Ten thousand of these are needed a year, each a compound gear in a greased micro servo gearbox, free on a hardened 1 mm pin between a thrust face at its underside (height 0) and another at 3.3 mm. Both neighbours turn about one axis, 5.5 mm from the pin: a 12-tooth pinion (module 0.2, 20 degrees, shift +0.45), whose teeth reach up to 0.86 mm, drives it, and it drives a 35-tooth wheel (module 0.25, 25 degrees, shift −0.3) between 1.0 and 2.5 mm. It runs at 2,510 rpm and carries 38 mN·m at stall; the finest teeth we can hob are module 0.3.

With both centres at 5.5 mm, the wheel gets 43 teeth at module 0.2 and the pinion nine at module 0.25. A hob for the pinion would need room to run out where the wheel stands, and the teeth are finer than we can hob anyway. The gear is therefore metal injection moulded in one piece from 16MnCr5, then bore-sized and case-hardened.

The wheel is 0.8 mm thick. That keeps it within the driving pinion's reach and 0.2 mm below the next wheel.

The pinion carries the higher load: 38 mN·m / 1.125 mm = 34 N. Over the 1.5 mm face, with a form factor of about 0.45, its roots see about 200 MPa. Its outward shift of 0.3 modules helps there, and leaves 0.41 mm of steel round the 1.01 mm bore.

At 3.22 mm long, the gear has 0.08 mm of end play. A 0.3 mm cone at the foot of the bore guides it over the pin.

CAD program (CadQuery, mm):

```python
"""Second gear."""

from math import acos, asin, cos, degrees, hypot, pi, radians, sin, sqrt, tan
import cadquery as cq

LEAD_IN, LEAD_ANGLE = 0.3, 30  # length and flank of the cones that lead one part into another


class Teeth:
    """Involute teeth; the first one points along +x. Addendum and root fillet are in modules."""

    def __init__(self, module, count, shift, pressure_angle, backlash=0, addendum=0.9, root_fillet=0.35):
        self.module = module
        self.count = count
        self.shift = shift
        self.pressure_angle = pressure_angle
        self.backlash = backlash
        self.addendum = addendum
        self.root_fillet = root_fillet

    @property
    def pitch_r(self):
        return self.module * self.count / 2

    @property
    def base_r(self):
        return self.pitch_r * cos(radians(self.pressure_angle))

    @property
    def tip_r(self):
        return self.pitch_r + self.module * (self.addendum + self.shift)

    @property
    def root_r(self):
        return self.tip_r - self.module * (2 * self.addendum + 0.25)


def pair(module, pinion_count, wheel_count, shift, pressure_angle, backlash):
    """A pinion that is shifted outward, and its wheel, whose teeth give up the backlash."""
    return Teeth(module, pinion_count, shift, pressure_angle), Teeth(module, wheel_count, -shift, pressure_angle, backlash)


FAST, LOADED = (0.45, 20), (0.3, 25)  # shift and pressure angle; the steeper flank gives the slower mesh, PINION_2 with WHEEL_3, thick roots
BACKLASH = 0.02
PINION_1, WHEEL_2 = pair(0.2, 12, 43, *FAST, BACKLASH)
PINION_2, WHEEL_3 = pair(0.25, 9, 35, *LOADED, BACKLASH)
FACE_2 = 0.8
FACE_3 = 1.5
RUNNING = 0.01
END_PIN_D = 1
END_BORE = END_PIN_D + RUNNING
SHIM_T = 0.1
END_PLAY, FACE_GAP = 0.08, 0.2  # of each gear along its axis; between faces that pass each other
HOOD_Z = 18.1
GEAR_2_Z = HOOD_Z + SHIM_T
GEAR_3_Z = GEAR_2_Z + FACE_2 + FACE_GAP
DECK_Z = GEAR_3_Z + FACE_3
END_BOSS_Z = DECK_Z + 0.8
GEAR_2_L = END_BOSS_Z - END_PLAY - GEAR_2_Z


def polar(r, angle):
    return r * cos(radians(angle)), r * sin(radians(angle))


def half_tooth(teeth, r):
    """Half the angle that a tooth takes up at radius r; inside the base circle the flank is radial."""
    phi, psi = radians(teeth.pressure_angle), acos(min(teeth.base_r / r, 1))
    thickness = teeth.module * (pi / 2 + 2 * teeth.shift * tan(phi)) - teeth.backlash
    return degrees(thickness / (2 * teeth.pitch_r) + tan(phi) - phi - tan(psi) + psi)


def root(teeth):
    """The radius at which the root fillet leaves the flank, and the half angle at which it meets the root circle."""
    r = teeth.root_fillet * teeth.module
    centre = teeth.root_r + r
    if centre < hypot(teeth.base_r, r):
        return sqrt(centre ** 2 - r ** 2), half_tooth(teeth, teeth.base_r) + degrees(asin(r / centre))
    return hypot(teeth.base_r, sqrt(centre ** 2 - teeth.base_r ** 2) - r), half_tooth(teeth, centre) + degrees(r / teeth.base_r)


def flank(teeth, steps=5):
    """Radius and half angle of a tooth, from where its involute begins to its tip."""
    first = max(teeth.base_r, root(teeth)[0])
    return [(r, half_tooth(teeth, r)) for r in (first + (teeth.tip_r - first) * (i / steps) ** 1.5 for i in range(steps + 1))]


def toothed(teeth):
    """The outline of a spur gear."""
    side, step, (fillet_top, foot) = flank(teeth), 360 / teeth.count, root(teeth)
    first, base = side[0]
    fillet = teeth.root_fillet * teeth.module
    outline = cq.Workplane("XY").moveTo(*polar(teeth.root_r, -foot))
    for at in (k * step for k in range(teeth.count)):
        rising = [polar(r, at - half) for r, half in side]
        falling = [polar(r, at + half) for r, half in reversed(side)]
        outline = outline.radiusArc(polar(fillet_top, at - base), fillet)
        if first > fillet_top:
            outline = outline.lineTo(*rising[0])
        outline = (
            outline.spline(rising[1:], includeCurrent=True)
            .threePointArc(polar(teeth.tip_r, at), falling[0])
            .spline(falling[1:], includeCurrent=True)
        )
        if first > fillet_top:
            outline = outline.lineTo(*polar(fillet_top, at + base))
        outline = (
            outline.radiusArc(polar(teeth.root_r, at + foot), fillet)
            .threePointArc(polar(teeth.root_r, at + step / 2), polar(teeth.root_r, at + step - foot))
        )
    return outline.close()


def seat(d, mouth, floor, lead=LEAD_IN):
    """The room of a round seat, with a lead-in at its mouth."""
    way, wider = (1 if floor > mouth else -1), lead * tan(radians(LEAD_ANGLE))
    return (
        cq.Workplane("XZ")
        .polyline([(0, mouth), (d / 2 + wider, mouth), (d / 2, mouth + way * lead), (d / 2, floor), (0, floor)])
        .close()
        .revolve(360, (0, 0, 0), (0, 1, 0))
    )


bore = END_BORE

result = (
    toothed(WHEEL_2).extrude(FACE_2)
    .union(toothed(PINION_2).extrude(GEAR_2_L))
    .cut(seat(bore, 0, GEAR_2_L))
)
```
